- Job: joins a lift arm to the round cross tube that carries a 225 kg tiller. The arm must come off with hand tools.
- Datum: the tube's axis; tube 70 mm outside, plain.
- The arm is a flat plate that lies against one face of the lug. It is cut out round the front of the tube, and its edge clears the tube by only 3 mm. Two M16 bolts clamp them, one 62 mm from the axis at 48 degrees above forward, one 68 mm from it at 52 degrees below.
- The lug must be held at its exact angle on the plain tube until it is fixed for good, so that left and right arms line up.
- Worst load, with the lift cylinder at its relief pressure: about 15 kN of push from the arm and 0.5 kN m about the tube.
- Behind and below the tube, the tiller housing's edge is 66 mm from the axis.
- Mud and stones. 600 a year.

S355 plate, 12.7 mm thick, is laser-cut and welded round the tube. The weld runs all round on the face away from the arm; on the arm's face it stays behind the tube's axis, because in front a fillet of more than 3 mm would hold the arm off the lug. The 15 kN push, shared by two M16 bolts, bears on the holes with 15,000 / (2 x 16 x 12.7) = 37 MPa, so there is ample reserve for the moment as well.

The outline is the tight hull of three circles: 48 mm radius round the tube and 20 mm round each bolt. That leaves about 13 mm of metal outside the tube and 11 mm outside the 17.5 mm bolt holes, and it stays 18 mm short of the housing.

The tube hole is 70.4 mm, so the lug slides on and turns freely. To hold its angle, one M8 hole is drilled and tapped from the edge inward, toward the tube's axis, at 160 degrees, away from the arm bolts. A screw with a lock nut grips the tube there while the arms are lined up and the lug is welded. This is the only machining after the laser.

CAD program (build123d, mm):

```python
"""Arm lug. x is forward and y up, from the ground below the machine's sprocket axle; the tube's axis, the datum, is at TUBE."""

import math
from build123d import *

def polar(centre, radius, angle):
    return centre[0] + radius * math.cos(math.radians(angle)), centre[1] + radius * math.sin(math.radians(angle))


def heading(a, b):
    return math.degrees(math.atan2(b[1] - a[1], b[0] - a[0]))


T13 = 12.7
CLEAR = {4: 4.5, 6: 6.6, 8: 9, 10: 11, 12: 13.5, 16: 17.5}
TUBE = (-490, 520)
TUBE_D = 70
ARM_BOLTS = [polar(TUBE, 62, 48), polar(TUBE, 68, -52)]
LUG_R = 48
LUG_SCREW_WAY = 160


def spans(wheels):
    """(centre, radius, angle on, angle off) of a band that runs anticlockwise round wheels; it passes behind one of negative radius."""
    off = [heading(a, b) - math.degrees(math.acos((ra - rb) / math.dist(a, b))) for (a, ra), (b, rb) in zip(wheels, wheels[1:] + wheels[:1])]
    return [(c, r, on, on + (to - on) % math.copysign(360, r)) for (c, r), on, to in zip(wheels, off[-1:] + off, off)]


class Band(BaseSketchObject):
    """All that lies inside a band round these wheels, grown all round."""

    def __init__(self, wheels, grow=0.0, mode=Mode.ADD):
        arcs = [[polar(c, r + grow, a) for a in (on, (on + off) / 2, off)] for c, r, on, off in spans(wheels)]
        with BuildSketch() as band:
            with BuildLine():
                for arc, following in zip(arcs, arcs[1:] + arcs[:1]):
                    ThreePointArc(*arc)
                    Line(arc[2], following[0])
            make_face()
        super().__init__(band.sketch, mode=mode)


class Rod(BasePartObject):
    """A cylinder from one point to another."""

    def __init__(self, diameter, start, end, mode=Mode.ADD):
        way = Vector(end) - Vector(start)
        super().__init__(Solid.make_cylinder(diameter / 2, way.length, Plane(start, z_dir=way)), mode=mode)


def arm_lug_blank():
    with BuildPart() as lug:
        with BuildSketch():
            Band([(TUBE, LUG_R), (ARM_BOLTS[1], 20), (ARM_BOLTS[0], 20)])
            with Locations(TUBE):
                Circle(TUBE_D / 2 + 0.2, mode=Mode.SUBTRACT)
            with Locations(*ARM_BOLTS):
                Circle(CLEAR[16] / 2, mode=Mode.SUBTRACT)
        extrude(amount=T13)
    return lug.part


with BuildPart() as lug:
    add(arm_lug_blank())
    Rod(8, (*TUBE, T13 / 2), (*polar(TUBE, LUG_R, LUG_SCREW_WAY), T13 / 2), mode=Mode.SUBTRACT)

result = lug.part
```
